A transport robot's rear axle rocks on a lengthwise 20 mm pin, and this part holds one end of that pin in the welded chassis. Measured from the floor plate's top face on the centreline, the pin's axis is 45 mm up, the side plates' inner faces are 200 mm to each side, and an 11 kg battery rests at 88 mm. Caster wheels sweep the space lower than 42 mm and more than 70 mm from the centreline. Two thin scanner leads pass 40 mm to one side, 20 mm up. The pin pushes up with as much as 3 kN. On the rear one of the pair, a keeper plate for the pin sits 17.6 mm above the axis on two M5 screws 24 mm apart. We build 800 a year, two per robot.

The wheels' sweep gives the shape: a foot 120 mm wide in the middle and two arms that pass over the casters to the side plates. It's laser cut from 8 mm S355 and welded to the floor plate and both side plates.

The arms are 42 mm high, with their underside 46 mm above the floor plate and their top at the battery's 88 mm. If the side plates alone took the 3 kN, each arm would carry 1.5 kN. Where the 20 mm inner radius ends, 120 mm from the side plate, that gives 180 N m / 2,352 mm³ = 77 MPa.

The pin bears on 20 x 8 mm, so 3 kN presses with 19 MPa. Both bridges are reamed in line after welding, since heat would pull finished holes apart. A 24 mm hole passes the leads. The keeper's M5 threads are in both bridges, so one part number serves front and rear.

The model, in FreeCAD:

```python
"""Caster bridge."""

import FreeCAD as App
import Part
from FreeCAD import Vector

GROUND = 25
FLOOR_T = 5
RIB_Y = 200
FLOOR_TOP = GROUND + FLOOR_T
REAR_WAY = (-40, 50)
REAR_WAY_D = 24
PIVOT_Z = 75
PIN_D = 20
KEEPER_PITCH = 24
KEEPER_Z = 57.4
BRIDGE_T = 8
BRIDGE_Z = 76
BRIDGE_TOP = 118
BRIDGE_FOOT = 60
SWING_KEEPER_Z = 2 * PIVOT_Z - KEEPER_Z


def mirrored(half):
    """An outline that is symmetric about the y axis, from its +x half."""
    return [*half, *((-x, y) for x, y in reversed(half))]


SWING_KEEPER_SCREWS = [(s * KEEPER_PITCH / 2, SWING_KEEPER_Z) for s in (-1, 1)]


def make_caster_bridge():
    """x across the robot, y up from the ground it drives on, 30 below the floor plate's top face; the casters swivel under its arms."""
    outline = mirrored([(BRIDGE_FOOT, FLOOR_TOP), (BRIDGE_FOOT, BRIDGE_Z), (RIB_Y, BRIDGE_Z), (RIB_Y, BRIDGE_TOP)])
    points = [Vector(x, y, 0) for x, y in outline]
    bridge = Part.Face(Part.makePolygon(points + points[:1])).extrude(Vector(0, 0, BRIDGE_T))

    corners = [Vector(s * BRIDGE_FOOT, BRIDGE_Z, BRIDGE_T / 2) for s in (-1, 1)]
    edges = [e for e in bridge.Edges if any(e.CenterOfMass.distanceToPoint(c) < 1e-3 for c in corners)]
    bridge = bridge.makeFillet(20, edges)

    holes = [((0, PIVOT_Z), PIN_D), (REAR_WAY, REAR_WAY_D)]
    holes += [(p, 5) for p in SWING_KEEPER_SCREWS]
    for (x, y), d in holes:
        bridge = bridge.cut(Part.makeCylinder(d / 2, BRIDGE_T, Vector(x, y, 0)))
    return bridge


result = make_caster_bridge()
Part.show(result)
```
